Over a robot's elbow, a Ø42 cable conduit has to be held above the crank that keeps the wrist level. This bracket carries its clamp. Datum: midway between the two crank screws, on the crank's upright face; x along the face, y out from it, z up, in mm.
- Crank: two M8 threads at x ±16.
- Clamp: stands on a level face at z 148, centred at y 36. Its foot is 92 × 30, with two M6 screws at x ±37. The conduit runs along y, 34 above the face.
- Load: someone may catch the conduit and pull with 300 N along it.
- There is no room for nuts under the clamp once the conduit is in.
- 300 a year, in dusty halls.

One bend does the job: an upright leg on the crank and a shelf for the clamp. I cut it by laser from 6.35 mm mild steel, with no tooling to pay for, and fold it with an inside radius of 8 mm.

The thickness comes from the pull. 300 N at 182 mm above the screws makes 55 N m. Across the two 9 mm screw holes the leg has 74 mm of width left, so the stress is about 110 MPa, roughly half of what S235 yields at. The same thickness gives the M6 clamp screws six turns of thread in the sheet itself, so no nuts are needed.

The width of 92 mm matches the clamp's foot. The shelf reaches out to 56 mm: the foot ends at 51, and its inner edge at 21 stays clear of the bend. Below the screws the leg runs on for another 16 mm.

The part in build123d (millimetres):

```python
"""Cable bracket."""

from typing import NamedTuple
from build123d import *

X, Y, Z = Vector(1, 0, 0), Vector(0, 1, 0), Vector(0, 0, 1)
PITCH = {3: 0.5, 4: 0.7, 5: 0.8, 6: 1, 8: 1.25, 10: 1.5, 12: 1.75, 16: 2, 20: 2.5, 24: 3}
TAP_DRILL = {3: 2.5, 4: 3.3, 5: 4.2, 6: 5, 8: 6.8, 10: 8.5, 12: 10.2, 16: 14, 20: 17.5, 24: 21}
CLEARANCE = {3: 3.4, 4: 4.5, 5: 5.5, 6: 6.6, 8: 9, 10: 11, 12: 13.5, 16: 17.5, 20: 22}
COUNTERBORE = {5: 9.5, 6: 11, 8: 14, 10: 18, 12: 20, 16: 26, 20: 40}


class Holes(NamedTuple):
    """Like holes, from their mouths along one way."""
    points: list
    along: Vector
    d: float
    depth: float
    tap: int = 0
    thread: float = 0
    pitch: float = 0
    recess: tuple = (0, 0)  # counterbore: across, deep
    countersink: float = 0
    reamed: bool = False
    broken: float = 0  # chamfer at the mouth
    countersunk: float = 0  # chamfer in the floor of the counterbore


def on_y(points, y, centre=(0, 0)):
    return [(centre[0] + u, y, centre[1] + v) for u, v in points]


def on_z(points, z, centre=(0, 0)):
    return [(centre[0] + u, centre[1] + v, z) for u, v in points]


def clear(points, along, screw, depth, sunk=0):
    return Holes(points, along, CLEARANCE[screw], depth, recess=(COUNTERBORE[screw], sunk) if sunk else (0, 0))


def tapped(points, along, screw, thread, depth=0, pitch=0):
    return Holes(points, along, screw - pitch if pitch else TAP_DRILL[screw], depth or thread + 3 * PITCH[screw], screw, thread, pitch or PITCH[screw])


def facing(at, way, x=None):
    """A place whose z points along way."""
    return Plane(at, x_dir=x or (Y if abs(way.X) > 0.9 else X), z_dir=way).location


CLAMP_SCREWS = 74
BRACKET_SCREWS = [(-16, 0), (16, 0)]
BRACKET_SHEET, BRACKET_RADIUS, BRACKET_WIDTH, BRACKET_FOOT, BRACKET_RISE, BRACKET_SHELF = 6.35, 8, 92, 16, 148, 56
BRACKET_CLAMP = 36


def spun(points, rounds=None):
    """A solid of revolution about z through (radius, z); rounds gives radii for the corners by their number."""
    face = Face(Wire.make_polygon([(r, 0, z) for r, z in points]))
    for k, radius in (rounds or {}).items():
        face = face.fillet_2d(radius, [face.vertices().sort_by_distance((points[k][0], 0, points[k][1]))[0]])
    return Solid.revolve(face, 360, Axis.Z)


def hole_cutter(holes):
    points = [(holes.d / 2, holes.depth), (0, holes.depth), (0, -1)]
    mouth = lambda r: [(r + holes.broken + 1, -1), (r, holes.broken)] if holes.broken else [(r, -1)]
    if holes.tap:
        ends = [(holes.tap / 2, holes.thread), (holes.d / 2, holes.thread)] if holes.thread < holes.depth else []
        points[0] = points[0] if ends else (holes.tap / 2, holes.depth)
        return spun([*points, *mouth(holes.tap / 2), *ends])
    if holes.recess[0]:
        r, deep = holes.recess[0] / 2, holes.recess[1]
        floor = [(holes.d / 2 + holes.countersunk, deep), (holes.d / 2, deep + holes.countersunk)] if holes.countersunk else [(holes.d / 2, deep)]
        return spun([*points, *mouth(r), (r, deep), *floor])
    if holes.countersink:
        return spun([*points, (holes.countersink / 2 + 1, -1), (holes.d / 2, (holes.countersink - holes.d) / 2)])
    return spun([*points, *mouth(holes.d / 2)])


def drill(*patterns):
    cutters = [(hole_cutter(holes), holes) for holes in patterns]
    add([cutter.moved(facing(p, holes.along)) for cutter, holes in cutters for p in holes.points], mode=Mode.SUBTRACT)


def near(shapes, *points):
    return [shapes.sort_by_distance(p)[0] for p in points]


BRACKET_HOLES = {
    "crank": clear(on_y(BRACKET_SCREWS, BRACKET_SHEET), -Y, 8, BRACKET_SHEET),
    "clamp": tapped(on_z([(s * CLAMP_SCREWS / 2, BRACKET_CLAMP) for s in (-1, 1)], BRACKET_RISE), -Z, 6, BRACKET_SHEET, BRACKET_SHEET),
}

t, top = BRACKET_SHEET, BRACKET_RISE
with BuildPart() as bracket:
    with BuildSketch(Plane.YZ) as section:
        Polygon((0, -BRACKET_FOOT), (t, -BRACKET_FOOT), (t, top - t), (BRACKET_SHELF, top - t), (BRACKET_SHELF, top), (0, top), align=None)
        fillet(near(section.vertices(), (t, top - t)), BRACKET_RADIUS)
        fillet(near(section.vertices(), (0, top)), BRACKET_RADIUS + t)
    extrude(amount=BRACKET_WIDTH / 2, both=True)
    drill(*BRACKET_HOLES.values())

result = bracket.part
```
